This latch locks a power module in its bay. Datum: the module's lower left front corner; x right, y back (the way it is pushed in), z up, in mm.

- Mount: inside the right wall (face x 52.6), on two 2.5 rivets at y 41 and 49, z 8.
- The wall is open at y 1 to 18.5, z 13 to 15.7; below this opening it begins only at y 4.5. The bay wall lies at x 54.5 to 55; its slot starts at y 5.5 and is 3.5 deep.
- It must snap in by itself and hold 80 N.
- Release: a thumb pushes left on a moulded grip centred at x 42.2, y -15.5, z 8, with 20 N at most. The module's face (y 0 to 1) is open from x 48.1 rightward, up to z 16.2.
- A fitted cord must block release. Its body stands before the face, above z 17; its right side lies at x 50.2 to 52.45.

Quantity: 100,000 yearly.

One strip can be spring, catch and lever. I stamp it soft from 0.8 mm stainless 420, bend it at 1.2 mm inside radius, then harden and temper it.

The strip is 10.6 mm high and lies along the wall. A flange from its upper edge passes out through the wall to x 57.5, 3 mm proud of the case. Its front edge at y 6 is square and holds; behind a 1.5 mm land it slopes at about 20 degrees, so the bay pushes it in.

About 15 N on the grip should draw the catch in by 3.3 mm. The moment at the front rivet is 15 x 56.5 = 850 N·mm, some 1,000 MPa beside the hole, which only hardened strip bears. The face's edge stops it from going much further.

From y 4 forward the strip flares outward, then cranks left to the grip. At the crank a finger rises to z 27.5 beside the cord's body, which blocks it. A 3.5 mm hole near the tip keys the grip.

CAD program (FreeCAD, mm):

```python
"""Latch leaf."""

import math

import FreeCAD as App
import Part
from FreeCAD import Vector

W = 54.5
H = 40
COVER_T = 0.8
BASE_T = 1
PLAY = 0.1
BASE_X = COVER_T + PLAY  # outside of the base's left wall
INNER_R = W - BASE_X - BASE_T
SINK_HOLE = 2.7
LEAF_T, LEAF_R, LEAF_Z = 0.8, 1.2, (2.7, 13.3)
LEAF_X = INNER_R - LEAF_T / 2
LEAF_END = 54
RIVET_Y = (41, 49)
LEAF_MID = sum(LEAF_Z) / 2
FLARE_Y, FLARE, CRANK_Y, CRANK, TIP_Y, GRIP_X = 4, 16, -7, 100, -19, 42.2
FINGER_X, FINGER_Y, FINGER_Z = 52.6, -3.8, 27.5  # a moulded C13 body, 23 to 27.5 wide, passes the finger and then keeps the catch 1 or more out
CATCH_Y, CATCH_LAND, CATCH_OUT, RAMP_X = (6, 17), 1.5, 3, W - 0.4
KEY_Y, KEY_D = -15, 3.5  # the grip is keyed through a hole in the leaf


def block(x, y, z):
    """A box between two values on each axis."""
    return Part.makeBox(x[1] - x[0], y[1] - y[0], z[1] - z[0], Vector(x[0], y[0], z[0]))


def bent(points, normal, t, r):
    """The section of a sheet whose middle follows the points."""
    edges = []
    at = points[0] - (points[1] - points[0]).normalize().cross(normal) * (t / 2)
    # out along one side of the sheet and back along the other
    for path in (points, points[::-1]):
        ways = [(b - a).normalize() for a, b in zip(path, path[1:])]
        sides = [way.cross(normal) * (t / 2) for way in ways]
        start, end = path[0] + sides[0], path[-1] + sides[-1]
        edges.append(Part.LineSegment(at, start).toShape())
        at = start
        for i, corner in enumerate(path[1:-1]):
            turn = ways[i].getAngle(ways[i + 1])
            setback = (r + t / 2) * math.tan(turn / 2)
            a = corner - ways[i] * setback + sides[i]
            b = corner + ways[i + 1] * setback + sides[i + 1]
            bulge = (b - a).Length / 2 * math.tan(turn / 4)
            middle = (a + b) * 0.5 + (ways[i] - ways[i + 1]).normalize() * bulge
            edges.append(Part.LineSegment(at, a).toShape())
            edges.append(Part.Arc(a, middle, b).toShape())
            at = b
        edges.append(Part.LineSegment(at, end).toShape())
        at = end
    return Part.Face(Part.Wire(edges))


CRANK_X = LEAF_X + (FLARE_Y - CRANK_Y) * math.tan(math.radians(FLARE))
LEAF_LINE = [(LEAF_X, LEAF_END), (LEAF_X, FLARE_Y), (CRANK_X, CRANK_Y), (GRIP_X, CRANK_Y - (CRANK_X - GRIP_X) / math.tan(math.radians(CRANK - FLARE))), (GRIP_X, TIP_Y)]

shelf = LEAF_Z[1] + LEAF_R + LEAF_T / 2
leaf = bent([Vector(x, y, LEAF_Z[0]) for x, y in LEAF_LINE], Vector(0, 0, 1), LEAF_T, LEAF_R)
leaf = leaf.extrude(Vector(0, 0, FINGER_Z - LEAF_Z[0]))
leaf = leaf.cut(block((0, W + CATCH_OUT), (FINGER_Y, LEAF_END), (LEAF_Z[1], H)))
leaf = leaf.cut(block((0, FINGER_X), (TIP_Y, 0), (LEAF_Z[1], H)))

# the catch: a square front edge, and a ramp that leads it into the bay
catch = bent(
    [Vector(x, CATCH_Y[0], z) for x, z in [(LEAF_X, LEAF_MID), (LEAF_X, shelf), (W + CATCH_OUT, shelf)]],
    Vector(0, -1, 0),
    LEAF_T,
    LEAF_R,
).extrude(Vector(0, CATCH_Y[1] - CATCH_Y[0], 0))
ramp = Part.Face(
    Part.makePolygon(
        [
            Vector(W + CATCH_OUT, CATCH_Y[0] + CATCH_LAND, 0),
            Vector(W + CATCH_OUT, CATCH_Y[1], 0),
            Vector(RAMP_X, CATCH_Y[1], 0),
            Vector(W + CATCH_OUT, CATCH_Y[0] + CATCH_LAND, 0),
        ]
    )
).extrude(Vector(0, 0, H))
leaf = leaf.fuse(catch).cut(ramp)

rivets = [
    Part.makeCylinder(SINK_HOLE / 2, LEAF_T, Vector(INNER_R - LEAF_T, y, LEAF_MID), Vector(1, 0, 0))
    for y in RIVET_Y
]
key = Part.makeCylinder(KEY_D / 2, 2 * LEAF_T, Vector(GRIP_X - LEAF_T, KEY_Y, LEAF_MID), Vector(1, 0, 0))
for hole in rivets + [key]:
    leaf = leaf.cut(hole)

result = leaf.removeSplitter()
Part.show(result)
```
